- Closes the open end of a drilling in a plastic liquid block.
- Datum: the block's back face, on the drilling's axis.
- The drilling is 1.3 mm across. Its first side branch, 1.2 mm wide, has its axis 12.2 mm in.
- Liquid standing between the plug and that branch is never washed out: keep it under 3 µL.
- Another passage, 1.6 mm wide, runs 5 mm to one side of the axis and must stay sealed off.
- Solvents and dilute acids at up to 2 bar. No metal in the liquid. The block is PPS.
- Nothing may stand out of the back face.
- Must come out again for cleaning.
- Make 600 a year.

Standing liquid sets the length. A short plug 3.4 mm long would leave about 8 mm of drilling before the branch, some 11 µL. At 10.5 mm, the plug's nose stops 1.1 mm from the branch's edge and leaves about 1.5 µL.

It is an M4 x 0.5 screw. Its thread stays 2.2 mm from the neighbouring passage. Its nose is flat, 3.2 mm across, and seals on the floor of its seat round the 1.3 mm drilling, so liquid doesn't reach the thread. At 2 bar it is pushed back with only 1.6 N.

PPS-GF40 resists the liquids and expands with the block. It is turned from rod, threaded, and the nose is faced in a second set-up. A 2 mm hexagon socket, 1.4 mm deep, lets it sit flush and come out again.

CAD program (OpenSCAD, mm):

```openscad
/*
Long plug. Screwed in until its flat nose seals on the floor of its seat.
*/

$fn = 96;
eps = 0.01;

PLUG_D = 4;
LONG_PLUG_L = 10.5;
PLUG_NOSE = 3.2;
PLUG_NOSE_L = 1;
PLUG_KEY = 2;
PLUG_KEY_DEPTH = 1.4;


// A hexagon, measured across its flats.
module hexagon(flats) {
    circle(d = flats / cos(30), $fn = 6);
}

// The hole from which a hexagon socket is broached, with room for the chips.
module key_pilot(flats, depth) {
    d = flats + 0.05;
    bottom = -depth - 0.2;
    rotate_extrude()
        polygon([
            [0, bottom - 0.3 * d],
            [d / 2, bottom],
            [d / 2, eps],
            [0, eps]
        ]);
}

// Hexagon socket for the end of a screw, down from z = 0.
module key_socket(flats, depth) {
    key_pilot(flats, depth);
    translate([0, 0, -depth])
        linear_extrude(depth + eps)
            hexagon(flats);
}

// Cylinder with both edges chamfered, and a nose at its low end.
module plug_body(length) {
    edge = (PLUG_D - PLUG_NOSE) / 2;
    rotate_extrude()
        polygon([
            [0, -length],
            [PLUG_NOSE / 2, -length],
            [PLUG_NOSE / 2, PLUG_NOSE_L - length],
            [PLUG_D / 2, PLUG_NOSE_L - length + edge],
            [PLUG_D / 2, -edge],
            [PLUG_D / 2 - edge, 0],
            [0, 0]
        ]);
}

module plug(length) {
    difference() {
        plug_body(length);
        key_socket(PLUG_KEY, PLUG_KEY_DEPTH);
    }
}

plug(LONG_PLUG_L);
```
